- The visible face of a mower's drive wheel: light grey, with open spokes.
- Datum: the wheel's axis; z runs outward from the wheel's inner face.
- It stands on the rim's flat web at z 43. The rim's hub rises as a cone from radius 34 and ends at z 57; nothing may stand out further.
- Three cups in the web, at radius 66 and 120° apart, are 7.2 across and 7 deep. Through each 2.5 thick floor comes a 2.9 screw from behind.
- The tyre's lip leaves an opening of radius 89 from z 43 to 46.
- The ring may scrape along a kerb with 75 N.
- Sun, rain and grass sap for years, without fading.
- Needed: 80,000 a year.

This is a face that must keep its colour, so it is ASA, coloured through and injection moulded without paint.

A flat disc would flex when it scrapes a kerb. Instead, a shallow cone about 2.5 mm thick rises to z 52 at its rim and turns down to stand on the web at radius 86 to 88. The folded edge stiffens the ring and takes the scrape straight into the wheel. It leaves 0.8 mm to the tyre's lip and stays 5 mm below the hub.

Six windows, 35 mm wide, leave six spokes that widen outward. The opening in the middle, 73 mm across, clears the hub's cone by 2.5 mm.

Three of the spokes carry bosses 6.5 mm across at their ends. They fill the cups' depth, so they locate the ring and bear on the floors, and the screws stay out of sight. All of it draws along the axis.

The model, in build123d:

```python
"""Wheel ring."""

import math
from build123d import *

SCREWS = {2.9: (3.3, 2.1, 6.5), 3.5: (4, 2.55, 7.5), 4.2: (4.7, 3.05, 9)}  # thread-forming screw: clearance, pilot at its end, boss
WEB_Z = 43
SPOKES, SPOKE_W, SPOKE_R, RING_SCREW_R = 6, 35, 68, 66


def polar(r, angle, about=(0, 0)):
    return about[0] + r * math.cos(math.radians(angle)), about[1] + r * math.sin(math.radians(angle))


def circle(r, count, first=0, about=(0, 0)):
    return [polar(r, first + k * 360 / count, about) for k in range(count)]


def rect(x0, y0, x1, y1):
    return [(x0, y0), (x1, y0), (x1, y1), (x0, y1)]


def centred(w, h, x=0, y=0):
    return rect(x - w / 2, y - h / 2, x + w / 2, y + h / 2)


def grown(points, by):
    """The outline, counter-clockwise, moved outward."""
    area = sum(a[0] * b[1] - a[1] * b[0] for a, b in zip(points, [*points[1:], points[0]]))
    points = [Vector(*p) for p in (points if area > 0 else points[::-1])]
    out = []
    for k, p in enumerate(points):
        a, b = ((q - r).normalized().cross(Vector(0, 0, 1)) for q, r in ((p, points[k - 1]), (points[(k + 1) % len(points)], p)))
        out.append(tuple(p + (a + b) * (by / (1 + a.dot(b))))[:2])
    return out


def prism(points, z0, z1, r=0, draft=1.0, grow=0.0):
    """The outline at z0 with corners of radius r, drawn to z1; it narrows on the way by the draft, or widens if that is negative."""
    if draft < 0:
        return prism(points, z1, z0, r, -draft, grow + abs(z1 - z0) * math.tan(math.radians(-draft)))
    with BuildPart() as part:
        with BuildSketch() as sketch:
            Polygon(*grown(points, grow), align=None)
            if r:
                fillet(sketch.vertices(), r + grow)
        extrude(amount=abs(z1 - z0), taper=draft)
    return Pos(0, 0, z0) * (part.solid() if z1 > z0 else part.solid().mirror(Plane.XY))


def plate(points, z0, z1, r=0, grow=0.0):
    return prism(points, z0, z1, r, 0, grow)


def peg(x, y, root, tip, d, draft=0.7):
    """A boss or a core pin along z: d across at its tip, wider toward its root."""
    frame = Plane((x, y, root), z_dir=(0, 0, tip - root))
    if not draft:
        return Solid.make_cylinder(d / 2, abs(tip - root), frame)
    return Solid.make_cone(d / 2 + abs(tip - root) * math.tan(math.radians(draft)), d / 2, abs(tip - root), frame)


def rod(x, y, z0, z1, d):
    return peg(x, y, z0, z1, d, 0)


def boss(x, y, root, tip, screw):
    return peg(x, y, root, tip, SCREWS[screw][2])


def pilot(x, y, mouth, end, screw):
    """A long one ends narrower, so that its mouth still grips the thread."""
    return peg(x, y, mouth, end, min(SCREWS[screw][1], 0.84 * screw - 2 * abs(end - mouth) * math.tan(math.radians(0.6))), 0.6)


def turned(profile, rounded=None):
    """An (r, z) profile turned about z; rounded gives a radius for corners by their number."""
    with BuildPart() as part:
        with BuildSketch(Plane.XZ) as sketch:
            Polygon(*grown(profile, 0), align=None)
            for k, r in (rounded or {}).items():
                fillet(sketch.vertices().sort_by_distance((*profile[k], 0))[0], r)
        revolve(axis=Axis.Z)
    return part.solid()


def cut(*tools):
    add(list(tools), mode=Mode.SUBTRACT)


def ring_screws():
    return circle(RING_SCREW_R, 3)


with BuildPart() as part:
    z = WEB_Z
    add(turned([(30, z + 1.5), (80.5, z + 6.4), (85.6, z + 2), (85.7, z), (88.2, z), (88, z + 3.2), (81.5, z + 9), (30, z + 4)], {1: 1.5, 2: 1.5, 6: 4}))
    cut(*[Rot(0, 0, a) * plate(centred(SPOKE_W, 2 * SPOKE_R), z, z + 10, 4) for a in range(0, 180, 360 // SPOKES)], rod(0, 0, z, z + 10, 73))
    add([boss(x, y, z + 5.8, z - 7, 2.9) for x, y in ring_screws()])
    cut(*[pilot(x, y, z - 7, z + 4.5, 2.9) for x, y in ring_screws()])

result = part.part
```
